- Frame inside a plug-in surge cartridge: holds a varistor on one side, its thermal disconnector on the other.
- Datum: cartridge centre at its seat; x thickness, y length, z up; mm.
- Sleeve: bore 16.2 × 42, tapering 0.5°, domed inside to z 44.6; snap windows 5 wide, z 2.9 to 5.3, both ends.
- Varistor 34 × 34 × 7, centre z 18.9, potted to x −6.8; front electrode at x 1.5 to 2, its diameter 5.5 pad reaching x 3.2 at (y −8, z 13.6).
- Blades 6 × 1 at y ±19.2, shank 5.4, up to z 18.6; pushed up when plugging. Socket holes 8.7 × 3.7, 1.4 deep.
- Back electrode's tab: 10 wide, z 13.9, leaves at −y, x −7.65 to −7.15.
- Bridge: 10 wide, z 8.6 to 18.6, from the pad to the outer face of the +y blade.
- Shutter: bore 3, axis (y 3, z 24.6), 4.4 high; shield to radius 23.1 and, untripped, y 18; flag at radius 18.5 to 19.5, back to x −4.4, sweeps over the frame's top under the sleeve's window; stopped at y −17.6. Spring eye 1.8 at (y −9.5, z 40.9).
- Key hole 2.9 × 4.5 at (2.2, 7); key must lead blades ending at z −9.4.
- 300,000 yearly; 138 °C briefly; V-0.

Soldering heat and a possible arc rule out plain nylon. PBT-GF30 V0 stays stiff and keeps its size, and it moulds in one piece.

A 1.2 mm web divides the frame. Behind it a 35.2 mm pocket takes the disc, with low ribs that centre it and leave room for resin. A tapered hole lets the pad through, flush with the front face. On that face stand a 2.75 mm post for the shutter, a 1.8 mm spring pin and the end wall that stops the shutter.

Each blade is pressed up a tunnel to a ledge, which takes the push of plugging in. Shrouds with walls of about 1 mm reach 3 mm below the seat and lengthen the air path from the blades. A notch in the pocket's rim lets the back tab out above the resin.

The key ends at z −10, 0.6 mm beyond the blades, so a reversed cartridge stops first. Ramped ears snap into the sleeve. The tool parts at the web, with two slides for shrouds and tunnels.

The model, in CadQuery:

```python
"""Carrier. A web with the varistor's pocket behind it and the disconnector in front.

The seat, z 0 in the brief, lies at z 20.4 (BAY_Z) here; x and y are the brief's.
"""

import cadquery as cq
from math import radians, tan

DRAFT = 0.5
PLAY = 0.1
SLIP = 0.25
BAY_Z = 20.4
BLADE_T = 1
BLADE_W = 6
BLADE_Y = 19.2
SHANK_W = 5.4
BORE_X = 8.1
BORE_Y = 21
NOSE_Y, CAP_Z, EDGE_Z, CROWN_Z, CROWN_T = 22.4, 62, 63.6, 66.8, 1.8  # 45 mm nose, DIN 43880
CROWN_R = (NOSE_Y**2 + (CROWN_Z - EDGE_Z) ** 2) / (2 * (CROWN_Z - EDGE_Z))
MOV = 34
MOV_Z = 39.3
POCKET = 35.2
NEST = 34.6
NEST_H = 2.5
WEB_X = 2
WEB_T = 1.2
RIM_X = 7.5
RIM = 1.1
SILL_X = -6.9
FACE_X = WEB_X + WEB_T
POCKET_H = RIM_X + WEB_X
PAD, PAD_D, TAB_W = (-8, 34), 5.5, 10
TAB_Z = (PAD[1] - TAB_W / 2, PAD[1] + TAB_W / 2)
BACK_TAB_Z = PAD[1] + (NEST - MOV) / 2
SHROUD_T, SHROUD_Z = 1.1, 17.4  # makes the air path from a blade to the cartridge's outside 8.3
SHROUD = BLADE_W + 2 * SHROUD_T, BLADE_T + 2 * SHROUD_T
EAR_W, EAR_Y, EAR_Z, KEY, KEY_AT, KEY_L = 4, 21.6, (23.5, 25.7), (2.4, 4), (2.2, 7), 10
PIVOT = (3, 45)
PIVOT_D = 3
SHUTTER_T = 1
SHIELD_Y = 15
FLAG_R = 19.5
SHELF_R, SHOULDER_Y = FLAG_R - SHUTTER_T - 0.4, -7.6
ANCHOR = (-9.5, 61.3)
PIN_D = 1.8


def both(half):
    return -half, half


ENDS = (0, 180)


def block(x, y, z):
    """A box between two sizes on each axis."""
    middle = tuple(sum(span) / 2 for span in (x, y, z))
    return cq.Workplane("XY", origin=middle).box(*(abs(b - a) for a, b in (x, y, z)))


def patch(sketch, u, v, mode="a"):
    """A rectangle between two sizes on each axis of the sketch."""
    return sketch.push([(sum(u) / 2, sum(v) / 2)]).rect(abs(u[1] - u[0]), abs(v[1] - v[0]), mode=mode)


def drafted(plane, outline, depth, taper=DRAFT):
    """A sketch, extruded from a plane so that it narrows; a negative depth goes behind the plane."""
    shape = cq.Workplane("XY").placeSketch(outline).extrude(abs(depth), taper=taper).val()
    if depth < 0:
        shape = shape.mirror("XY")
    return cq.Workplane(obj=shape.moved(cq.Location(plane)))


def pocket():
    """The varistor's room in the carrier; low ribs centre a disc of up to 34.5 and leave 0.6 for resin."""
    mouth = POCKET + 2 * POCKET_H * tan(radians(DRAFT))
    outline = cq.Sketch().push([(0, MOV_Z)]).rect(mouth, mouth)
    across = NEST + 2 * RIM
    ribs = (
        cq.Workplane("YZ", origin=(WEB_X, 0, MOV_Z))
        .rarray(across, MOV / 2, 2, 2)
        .circle(RIM)
        .rarray(MOV / 2, across, 2, 2)
        .circle(RIM)
        .extrude(-NEST_H)
    )
    return drafted(cq.Plane.named("YZ", (-RIM_X, 0, 0)), outline, POCKET_H).cut(ribs)


def tunnel():
    """A blade's seat in the carrier."""
    mouth = cq.Sketch().push([(0, BLADE_Y)]).rect(BLADE_W + PLAY, BLADE_T + 2 * PLAY)
    return drafted(cq.Plane.named("XY", (0, 0, SHROUD_Z)), mouth, TAB_Z[0] - SHROUD_Z)


edge, floor, top, end = POCKET / 2 + RIM, MOV_Z - POCKET / 2, MOV_Z + POCKET / 2 + RIM, BORE_Y - 2 * PLAY
back, front = cq.Plane.named("YZ", (WEB_X, 0, 0)), cq.Plane.named("YZ", (FACE_X, 0, 0))
ear = (
    cq.Workplane("YZ")
    .polyline([(end - PLAY, EAR_Z[0]), (EAR_Y, EAR_Z[0]), (EAR_Y, EAR_Z[0] + 0.5), (end - PLAY, EAR_Z[1])])
    .close()
    .extrude(EAR_W / 2, both=True)
)
inner = PIVOT[0] + SHIELD_Y + SLIP
boss = (
    cq.Workplane("YZ")
    .polyline([(inner, BAY_Z), (end, BAY_Z), (end - PLAY / 2, TAB_Z[0]), (inner, TAB_Z[0])])
    .close()
    .extrude(SHROUD[0] / 2, both=True)
)
seat = tunnel()

# the window in the sleeve's top shows this round top until the tripped shutter's flag covers it
body = cq.Sketch().push([PIVOT]).circle(SHELF_R)
body = patch(body, both(edge), (top, CROWN_Z), "i")
body = patch(body, both(edge), (floor, top))
body = patch(body, both(end), (BAY_Z, floor)).clean()
part = cq.Workplane(back).placeSketch(body).extrude(WEB_T)
part = part.union(drafted(back, body, -POCKET_H)).cut(pocket())

hollow = cq.Sketch().push([PIVOT]).circle(SHELF_R - RIM)
hollow = patch(hollow, (PIVOT[0] - SHELF_R / 2, PIVOT[0] + SHELF_R / 2), (top, PIVOT[1] + SHELF_R), "i")
part = part.cut(drafted(cq.Plane.named("YZ", (-RIM_X, 0, 0)), hollow, POCKET_H))

# the sleeve's top bears on this shoulder when the cartridge is pushed in
shoulder = patch(cq.Sketch(), (-edge, SHOULDER_Y), (top, CROWN_Z))
shoulder = shoulder.push([(0, CROWN_Z - CROWN_R)]).circle(CROWN_R - CROWN_T - PLAY / 2, mode="i")
part = part.union(cq.Workplane(back).placeSketch(shoulder).extrude(WEB_T))

# floor, the end wall that stops the shutter, pivot and spring anchor
posts = patch(cq.Sketch(), both(end), (BAY_Z, floor))
posts = patch(posts, (-edge, RIM - edge), (floor, CAP_Z))
posts = posts.push([PIVOT]).circle((PIVOT_D - SLIP) / 2).push([ANCHOR]).circle(PIN_D / 2).clean()
part = part.union(drafted(front, posts, RIM_X - FACE_X))

pad = cq.Sketch().push([PAD]).circle(PAD_D / 2 + WEB_T + 0.2)
part = part.cut(drafted(back, pad, WEB_T, 30))

# centres it in the sleeve's mouth
guide = block((RIM_X - 1, BORE_X - SLIP), both(POCKET / 2), (BAY_Z + PLAY, floor - PLAY))
# A blade is pressed up through shroud and tunnel to a ledge, which takes the push of plugging in
shroud = block(
    both(SHROUD[0] / 2),
    (BLADE_Y - SHROUD[1] / 2, BLADE_Y + SHROUD[1] / 2),
    (SHROUD_Z, BAY_Z + PLAY),
)
ledge = block(both(SHANK_W / 2), (edge - SLIP, BLADE_Y + BLADE_T / 2 - PLAY), (TAB_Z[1], TAB_Z[1] + WEB_T))
for angle in ENDS:
    for piece in (guide, shroud, ledge, boss, ear):
        part = part.union(piece.rotate((0, 0, 0), (0, 0, 1), angle))
    part = part.cut(seat.rotate((0, 0, 0), (0, 0, 1), angle))

# the back electrode's way out, above the resin's level
way_out = block((-RIM_X, SILL_X), (-edge, 1 - POCKET / 2), both(TAB_W / 2 + 2 * SLIP))
part = part.cut(way_out.translate((0, 0, BACK_TAB_Z)))

# The coding key is longer than the blades, so a wrong cartridge never reaches the clips; moulded on
key = cq.Sketch().push([KEY_AT]).rect(*KEY)
part = part.union(drafted(cq.Plane.named("XY", (0, 0, BAY_Z + PLAY)), key, -KEY_L - PLAY, 2))

result = part
```
